This is one half of a hand-held magnetic temperature probe that sits on bearings of up to 180 °C. Origin: the middle of the contact face; x along the face, y away from it, and z = 0 the plane where the cover, the other half, closes on it. Dimensions in mm.

Between the halves lie:
- two magnets, 6 across and 6 long, flush with the face at x = ±7, glued into this half with a silicone adhesive for 250 °C
- a sensing cap on the y axis, 4 across and 4.5 long, with a collar 5.5 x 1 at its inner end; it moves 0.6 out and 0.4 in
- its spring, 4.4 across and 3.5 long when fitted, with two 0.8 wires through it
- a 3 mm lead that leaves at (21.3, 25.0), 33° above the x axis, with a hexagonal ferrule, 4 across flats and 6 long

The cover's 2.2 screw enters at (6.5, 15.5). A pull of 45 N on the lead must not reach the wires. 4,000 a year.

The face rests on metal at 180 °C, which PPS-GF40 stands for long periods. Moulding forms all the seats in one shot, since each is open at the parting plane.

The half is 5 mm deep with 1.6 mm walls, and its foot is 24 mm wide, which leaves about 2 mm outside each magnet. The cap runs in a 4.3 mm bore. Its collar has a slot from y = 2.9 to 4.9, whose ends stop it 0.6 out and 0.4 in. The spring bears on a 1.2 mm wall at y = 8, with a 2.5 mm hole for the wires.

At the lead's exit the ferrule is caught between the end wall and a rib. At 45 N it bears on 8.5 mm² across both halves, about 5 MPa. Rails under its flat stop it from turning. The exit hole is 2.6 mm and grips the sheath. A boss with a 1.8 mm pilot takes the screw.

The part in build123d (millimetres):

```python
"""Probe body."""

import math
from functools import cache
from build123d import *

DRAFT, RIB_DRAFT = 1, 0.6
PLAY = 0.15
PROBE_T, PROBE_WALL = 10, 1.6
PROBE_FOOT = (24, 11)
PROBE_ARM, PROBE_ARM_W, PROBE_LEAN = 35.5, 12.8, 33
PROBE_HEEL_R, PROBE_CORNER_R, PROBE_EDGE = 6, 0.8, 0.5
PROBE_SCREW_AT = (6.5, 15.5)
PROBE_BOSS_D = 6.8
LEAD_D = 3
LEAD_GRIP = 0.4  # by which the halves squeeze it
FERRULE_AF = 4
FERRULE_L = 6
MAGNET_D, MAGNET_L, MAGNET_X = 6, 6, 7
CAP_D = 4
CAP_L = 4.5
CAP_COLLAR = (5.5, 1)
CAP_IN, CAP_OUT = 0.4, 0.6  # its travel from the probe's face
SPRING_D = 4.4
SPRING_FITTED = 3.5
SPRING_SEAT, SEAT_WALL = CAP_L + SPRING_FITTED, 1.2
FINE_PILOT_D, FINE_HOLE = 1.8, 2.5  # pilot for the cover's 2.2 tapping screw; hole for the wires behind the spring
ON_BASE = (Align.CENTER, Align.CENTER, Align.MIN)
HANGING = (Align.CENTER, Align.CENTER, Align.MAX)


def sin(angle):
    return math.sin(math.radians(angle))


def cos(angle):
    return math.cos(math.radians(angle))


def tan(angle):
    return math.tan(math.radians(angle))


def at_level(part, z):
    """The edges that lie at this height."""
    return part.edges().filter_by(lambda edge: all(abs((edge @ t).Z - z) < 0.01 for t in (0, 0.5, 1)))


def pins(points, d, start, end, draft=RIB_DRAFT):
    """Drafted round bosses or core pins, d across at the height start, narrowing toward end (widening, with a negative draft)."""
    way, length = math.copysign(1, end - start), abs(end - start)
    return [Solid.make_cone(d / 2, d / 2 - length * tan(draft), length, Plane((x, y, start), z_dir=(0, 0, way))) for x, y in points]


PROBE_WAY = Vector(cos(PROBE_LEAN), sin(PROBE_LEAN))
PROBE_HEEL = Vector(-PROBE_FOOT[0] / 2, PROBE_FOOT[1])
PROBE_ACROSS = Vector(sin(PROBE_LEAN), -cos(PROBE_LEAN)) * PROBE_ARM_W
PROBE_EXIT = PROBE_HEEL + PROBE_WAY * PROBE_ARM + PROBE_ACROSS / 2
FERRULE_SEAT = PROBE_EXIT - PROBE_WAY * PROBE_WALL
LEAD_RIB = FERRULE_SEAT - PROBE_WAY * (FERRULE_L + 2 * PLAY + SEAT_WALL / 2)


@cache
def probe_outline():
    half = PROBE_FOOT[0] / 2
    chin = PROBE_EXIT + PROBE_ACROSS / 2
    with BuildSketch() as outline:
        Polygon((-half, 0), (half, 0), (half, chin.Y - (chin.X - half) * tan(PROBE_LEAN)), chin, chin - PROBE_ACROSS, PROBE_HEEL, align=None)
        fillet(outline.vertices().sort_by_distance(PROBE_HEEL)[1:], PROBE_CORNER_R)
        fillet(outline.vertices().sort_by_distance(PROBE_HEEL)[0], PROBE_HEEL_R)
    return outline.sketch


@cache
def probe_half():
    with BuildPart() as half:
        extrude(probe_outline(), PROBE_T / 2, taper=DRAFT)
        fillet(half.edges().group_by(Axis.Z)[-1], PROBE_EDGE)
        with BuildSketch() as room:  # room for the wires
            add(probe_outline())
            offset(amount=-PROBE_WALL)
            split(bisect_by=Plane.XZ.offset(-SPRING_SEAT - SEAT_WALL), keep=Keep.BOTTOM)
            fillet(room.vertices().group_by(Axis.Y)[0], PROBE_CORNER_R)
        extrude(amount=PROBE_T / 2 - PROBE_WALL, taper=DRAFT, mode=Mode.SUBTRACT)
        add(pins([PROBE_SCREW_AT], PROBE_BOSS_D, 0, PROBE_T / 2 - PROBE_WALL, -DRAFT))
        fillet(at_level(half, PROBE_T / 2 - PROBE_WALL), PROBE_EDGE)
        with BuildSketch():  # the rib behind the lead's ferrule
            with Locations(LEAD_RIB):
                Rectangle(SEAT_WALL, PROBE_ARM_W - PROBE_WALL, rotation=PROBE_LEAN)
        extrude(amount=PROBE_T / 2 - PROBE_WALL, taper=-RIB_DRAFT)
        with BuildSketch(Plane.XY.offset((FERRULE_AF + PLAY) / 2)):  # two rails under its flat keep the lead from twisting
            with Locations(Location((FERRULE_SEAT + LEAD_RIB) / 2, PROBE_LEAN)), GridLocations(0, FERRULE_AF / 2, 1, 2):
                Rectangle(FERRULE_L + PROBE_WALL, SEAT_WALL)
        extrude(amount=PROBE_WALL, taper=-RIB_DRAFT)
        # seats of the magnets, the contact cap, its spring and the lead
        with Locations(Plane.ZX):
            with Locations((0, -MAGNET_X), (0, MAGNET_X)):
                Cylinder(MAGNET_D / 2 + 0.05, MAGNET_L, align=ON_BASE, mode=Mode.SUBTRACT)
            Cylinder(CAP_D / 2 + PLAY, CAP_L, align=ON_BASE, mode=Mode.SUBTRACT)
            with Locations((0, 0, SPRING_SEAT)):
                Cylinder(SPRING_D / 2 + PLAY, SPRING_FITTED, align=HANGING, mode=Mode.SUBTRACT)
                Cylinder(FINE_HOLE / 2, 3 * SEAT_WALL, mode=Mode.SUBTRACT)
        with BuildSketch():
            with Locations((0, CAP_L + CAP_IN)):
                Rectangle(CAP_COLLAR[0] + 4 * PLAY, CAP_IN + CAP_COLLAR[1] + CAP_OUT, align=(Align.CENTER, Align.MAX))
        extrude(amount=CAP_COLLAR[0] / 2 + 2 * PLAY, taper=RIB_DRAFT, mode=Mode.SUBTRACT)
        with Locations(*[Plane(at, z_dir=PROBE_WAY) for at in (PROBE_EXIT, LEAD_RIB)]):
            Cylinder((LEAD_D - LEAD_GRIP) / 2, 3 * PROBE_WALL, mode=Mode.SUBTRACT)
    return half.part


@cache
def make_probe_body():
    with BuildPart() as body:
        add(probe_half())
        add(pins([PROBE_SCREW_AT], FINE_PILOT_D, 0, PROBE_T / 2), mode=Mode.SUBTRACT)
    return body.part


result = make_probe_body()
```
